Aft end of a submerged motor; it also hangs the motor on its strut. Datum: barrel seam on the shaft's axis; x aft, y starboard, z up, mm.

- Barrel: 76 outside, bore 70 x 8.5 deep. A 2 mm dowel at z 33.5 ends at x -6.
- Bearing 26 x 8 from x 47.5, floating 0.5 each way; behind it two seals, 22 x 7.
- Brush card, 61 across, against x 47; M3 screws at y ±20, z -11.
- Strut: 25 across, shoulder at x 19, z 58. Spigot 23.9, then 22.4 from 13.5 to 21.5 deep, with O-ring. M6 lock screw from starboard, 9 deep. Leads pass inside.
- M5 through-bolts at y ±28.5.
- Guard's stay: M5 at x 48, z -98, on y -3.
- Propeller from x 76.5.

Thrust 140 N. Sea water; add a zinc disc, 22 x 8. 300 yearly.

A strut socket above and a stay's bolt 98 mm below the axis make a shape that would waste most of a billet. I sand-cast it in A356 with boss, lock lug and skeg in one, and machine only what fits or seals. A die-casting tool wouldn't pay at 300.

Spigot, 63 mm brush room and bearing seat are turned in one chucking. The seat is 9 mm long for the 8 mm bearing, which gives the float. A 2.5 mm lip separates bearing and seals, so the seals can go in last, from aft.

The strut's boss is 30 mm across. Just below its chamfered mouth 140 N x 58 mm / 1,565 mm³ = 5 MPa. The socket steps from 24 to 22.5 mm, so the O-ring passes the lock screw's hole untouched. The lug gives that screw about 10 mm of thread.

The strut's shoulder stands on the flat round the socket's mouth, so the chamfer there (`STRUT_EDGE`) is only 0.2 mm. The strut is 25 mm across; a 0.6 mm chamfer would open the mouth to 25.2 mm, and the shoulder's edge would sink 0.1 mm into it. At 0.2 mm the mouth is 24.4 mm and leaves a land 0.3 mm wide all round.

The skeg is 6 mm thick. A notch in the spigot takes the dowel. The zinc sits on a bare spot face low on the starboard side.

The part in CadQuery (millimetres):

```python
"""Rear housing."""

import cadquery as cq

STRUT_X = 370
SOCKET_D = 24
SOCKET_DEPTH = 22
LOCK_DEPTH = 9
SOCKET_STEP, SOCKET_SEAL_D = 14, 22.5  # the O-ring seals below a step, and passes the lock screw's hole without touching it
WAY_D = 15
SKEG_BOLT = (399, -98)
ANODE_D, ANODE_T, ANODE_X, ANODE_R, ANODE_DIP, ANODE_THREAD = 22, 8, 61, 36, 50, 10
POD_D = 76
NOSE_SEAM = 256
BARREL_L = 95
HOUSING_L = 75
SEAM_EDGE = 0.5
HOUSING_SEAM = NOSE_SEAM + BARREL_L
BOSS_D, BOSS_TOP, BOSS_X, CAST_BLEND = 30, 58, STRUT_X - HOUSING_SEAM, 3
LUG_D, LUG_TOP = 12, 22
SKEG_T, SKEG_FRONT, SKEG_TOE, SKEG_AFT, SKEG_BOTTOM, SKEG_SWEEP = 6, 6, 40, 61, -112, 150
BARREL_BORE, SPIGOT_L, SPIGOT_PLAY, SPIGOT_LEAD = 70, 8, 0.1, 0.7
DOWEL_R = 33.5
NOTCH_W = 2.5
NOTCH_DEPTH = 2.3
GROOVE_AT, GROOVE_W, GROOVE_DEPTH = 2, 2.5, 1.6  # for 2 mm cord
TIE_R = 28.5
TIE_SINK_D = 11
TIE_SINK = 13
ROOM_D, ROOM_END = 63, 47
LIP_D, LIP_T, SEAL_LEAD = 20, 2.5, 0.6  # the lip stands between bearing and seals, and passes an anvil for the inner ring; the seals go in from aft
BEARING_D = 26
BEARING_W = 8
SEAL_D = 22
END_FLOAT = 0.5  # the nose's bearing takes the thrust; the aft one floats by this to each side
CARD_SCREWS = [(-20, -11), (20, -11)]
M3_DEPTH = 7
M5_HOLE = 5.5
PITCHES = {3: 0.5, 4: 0.7, 5: 0.8, 6: 1, 8: 1.25, 12: 1.75, 19: 1}


def tap_hole(places, size, length):
    """A blind thread, drilled three pitches deeper."""
    thread = places.circle(size / 2).extrude(-length)
    drill = places.circle((size - PITCHES[size]) / 2).extrude(-(length + 3 * PITCHES[size]))
    return thread.union(drill)


STRUT_EDGE = 0.2  # at the socket's mouth; it leaves the strut's shoulder a land 0.3 wide
SPIGOT_R, GROOVE_R = (BARREL_BORE - SPIGOT_PLAY) / 2, BARREL_BORE / 2 - GROOVE_DEPTH


def spigot_profile(way):
    """(x, r) from a seam's outer edge over the spigot and its O-ring groove, which points aft (1) or forward (-1)."""
    steps = [(-SEAM_EDGE, POD_D / 2), (0, POD_D / 2 - SEAM_EDGE), (0, SPIGOT_R), (GROOVE_AT, SPIGOT_R), (GROOVE_AT, GROOVE_R),
             (GROOVE_AT + GROOVE_W, GROOVE_R), (GROOVE_AT + GROOVE_W, SPIGOT_R), (SPIGOT_L - SPIGOT_LEAD, SPIGOT_R), (SPIGOT_L, SPIGOT_R - SPIGOT_LEAD)]
    return [(way * x, r) for x, r in steps]


def turned(points):
    """A profile of (x, r) points, revolved about x."""
    return cq.Workplane("XY").polyline(points).close().revolve(360, (0, 0, 0), (1, 0, 0))


def housing_casting():
    """The rear housing's body, strut boss, lock lug and skeg as cast, about x from its seam."""
    body = cq.Workplane("YZ").circle(POD_D / 2).extrude(HOUSING_L)
    boss = cq.Workplane("XY", origin=(BOSS_X, 0, 0)).circle(BOSS_D / 2).extrude(BOSS_TOP)
    boss_foot = cq.selectors.BoxSelector(
        (BOSS_X - BOSS_D / 2 - 1, -BOSS_D / 2 - 1, POD_D / 2 - 4),
        (BOSS_X + BOSS_D / 2 + 1, BOSS_D / 2 + 1, POD_D / 2 + 1),
        boundingbox=True,
    )
    body = body.union(boss).edges(boss_foot).fillet(CAST_BLEND)
    lug = (
        cq.Workplane("ZX", origin=(BOSS_X, 0, BOSS_TOP - LOCK_DEPTH))
        .circle(LUG_D / 2 + 1)
        .extrude(LUG_TOP, taper=2.5)
    )
    skeg = (
        cq.Workplane("XZ")
        .moveTo(SKEG_FRONT, -30)
        .radiusArc((SKEG_TOE, SKEG_BOTTOM), -SKEG_SWEEP)
        .lineTo(SKEG_AFT, SKEG_BOTTOM)
        .lineTo(SKEG_AFT - 3, -30)
        .close()
        .extrude(SKEG_T / 2, both=True)
        .edges("|Y").edges("<Z").fillet(5)
        .faces("|Y").edges("not >Z").fillet(SKEG_T / 2 - 0.5)
    )
    skeg_root = cq.selectors.BoxSelector(
        (SKEG_FRONT - 3, -SKEG_T / 2 - 1, -POD_D / 2 - 1),
        (SKEG_AFT + 3, SKEG_T / 2 + 1, -POD_D / 2 + 1),
        boundingbox=True,
    )
    return body.union(lug).union(skeg).edges(skeg_root).fillet(CAST_BLEND)


SEAT_END = ROOM_END + BEARING_W + 2 * END_FLOAT
SEAL_SEAT = SEAT_END + LIP_T
HOUSING_BORES = [(-SPIGOT_L, ROOM_D / 2 + 0.5), (0.5 - SPIGOT_L, ROOM_D / 2), (ROOM_END, ROOM_D / 2), (ROOM_END, BEARING_D / 2 + 0.5),
                 (ROOM_END + 0.5, BEARING_D / 2), (SEAT_END, BEARING_D / 2), (SEAT_END, LIP_D / 2)]
RAMP_D = SOCKET_D - 0.2  # where the lead-in to the strut's seal begins
ANODE_SEAT = cq.Workplane(cq.Plane(
    cq.Location((0, 0, 0), (1, 0, 0), -90 - ANODE_DIP) * cq.Location((ANODE_X, 0, ANODE_R))
))
ANODE_SEAT_D = ANODE_D + 1

casting, seam = housing_casting(), spigot_profile(-1)
body = (
    casting
    .union(turned([*seam[2:], (-SPIGOT_L, 0), (0, 0)]))
    .cut(turned([*HOUSING_BORES, (HOUSING_L, LIP_D / 2), (HOUSING_L, 0), (-SPIGOT_L, 0)]))
    .cut(turned([*seam[:2], (0, POD_D / 2)]))
)

# seals and tie screws, from aft
body = (
    body.copyWorkplane(cq.Workplane("YZ", origin=(HOUSING_L, 0, 0)))
    .cskHole(SEAL_D, SEAL_D + 2 * SEAL_LEAD, 60, depth=HOUSING_L - SEAL_SEAT)
    .pushPoints([(-TIE_R, 0), (TIE_R, 0)])
    .cboreHole(M5_HOLE, TIE_SINK_D, TIE_SINK, depth=HOUSING_L - ROOM_END + 1)
)
card_screws = cq.Workplane("ZY", origin=(ROOM_END, 0, 0)).pushPoints([(z, y) for y, z in CARD_SCREWS])
body = body.cut(tap_hole(card_screws, 3, M3_DEPTH))

# the strut's socket
body = (
    body.copyWorkplane(cq.Workplane("XY", origin=(BOSS_X, 0, BOSS_TOP)))
    .cboreHole(WAY_D, SOCKET_SEAL_D, SOCKET_DEPTH, depth=BOSS_TOP - 20)
    .pushPoints([(0, 0)])
    .cskHole(SOCKET_D, SOCKET_D + 2 * STRUT_EDGE, 90, depth=SOCKET_STEP)
    .copyWorkplane(cq.Workplane("XY", origin=(BOSS_X, 0, BOSS_TOP - SOCKET_STEP)))
    .cskHole(SOCKET_SEAL_D, RAMP_D, 60, depth=3)
)

# dowel notch, lock screw and skeg bolt
body = (
    body.cut(cq.Workplane("XY", origin=(-SPIGOT_L, 0, DOWEL_R)).box(2 * NOTCH_DEPTH, NOTCH_W, 8))
    .copyWorkplane(cq.Workplane("ZX", origin=(BOSS_X, LUG_TOP, BOSS_TOP - LOCK_DEPTH)))
    .hole(6, LUG_TOP - 6)
    .copyWorkplane(cq.Workplane("XZ", origin=(SKEG_BOLT[0] - HOUSING_SEAM, -SKEG_T / 2, SKEG_BOLT[1])))
    .hole(M5_HOLE)
)

# the anode's seat
body = body.cut(ANODE_SEAT.circle(ANODE_SEAT_D / 2).extrude(ANODE_T))
body = body.cut(tap_hole(ANODE_SEAT, 5, ANODE_THREAD))

result = body
```
